- Leads opening air from a cylinder's cap down into its hollow piston rod.
- Datum: the cap's lower face.
- Above it: a 3.97 mm hole, 6.5 mm deep, that holds the tube without a fastener. It ends on a shoulder round a 2.6 mm air way.
- Below it: an O-ring 4 × 2 mm, carried by the piston, slides on the tube. Its centre travels between 3.5 and 29 mm below the face, in a groove 2.65 mm wide. The ring is squeezed by 0.35 mm and must not be cut when the cap is fitted.
- The rod's inside is 4.8 mm across, and its floor comes up to 34 mm below the face.
- 6 bar, greased.
- 1,200 a year, fitted by hand.

Drawn stainless 304 tube already has the bore, so it is sawn to length and ground outside. Grinding gives the seal a smooth 4 mm surface, and the same size makes a 0.03 mm press fit in the cap.

The length is 39 mm: 6.5 mm in the cap and 32.5 mm below. That leaves 1.5 mm above the rod's floor at full stroke.

A 0.7 mm wall leaves a 2.6 mm bore, equal to the cap's air way, so the tube stops on the shoulder without narrowing the flow.

Each end tapers at 15° over 1.5 mm. This takes 0.40 mm off the radius, more than the ring's 0.35 mm of squeeze, so the ring rides up without being shaved. The taper ends 31 mm below the cap, just past the seal groove's lowest edge at 30.3 mm. Both ends are alike, so the tube cannot be fitted the wrong way up.

The part in build123d (millimetres):

```python
"""Feed tube. Carries the opening air through the piston. It goes in either way up; tumbling rounds the edges of its lead-ins. z points up, and the cap's lower face is z = 113.5."""

import math
from build123d import *

FEED_D = 4
FEED_WALL = 0.7
FEED_Z = (81, 120)
FEED_LEAD, FEED_LEAD_ANGLE = 1.5, 15  # lead-in for the feed seal, ISO 3601-2, on both ends


def rounded(corners):
    """A face through corners (x, y) or (x, y, radius)."""
    with BuildSketch(mode=Mode.PRIVATE) as shape:
        points = [c[:2] for c in corners]
        area = sum(a[0] * b[1] - a[1] * b[0] for a, b in zip(points, points[1:] + points[:1]))
        Polygon(*(points if area > 0 else points[::-1]), align=None)
        for c in corners:
            if len(c) > 2:
                fillet(shape.vertices().sort_by_distance((c[0], c[1], 0))[0], c[2])
    return shape.sketch


def turned(profile):
    """A solid of revolution about z through (radius, z) corners."""
    with BuildPart(mode=Mode.PRIVATE) as solid:
        with BuildSketch(Plane.XZ):
            add(rounded(profile))
        revolve(axis=Axis.Z)
    return solid.part


def slope(degrees):
    return math.tan(math.radians(degrees))


def feed_tube_skin():
    """(radius, z) from end to end."""
    r, tip, (low, top) = FEED_D / 2, FEED_D / 2 - FEED_LEAD * slope(FEED_LEAD_ANGLE), FEED_Z
    return [(tip, low), (r, low + FEED_LEAD), (r, top - FEED_LEAD), (tip, top)]


bore = FEED_D / 2 - FEED_WALL
with BuildPart() as tube:
    add(turned([(bore, FEED_Z[0]), *feed_tube_skin(), (bore, FEED_Z[1])]))

result = tube.part
```
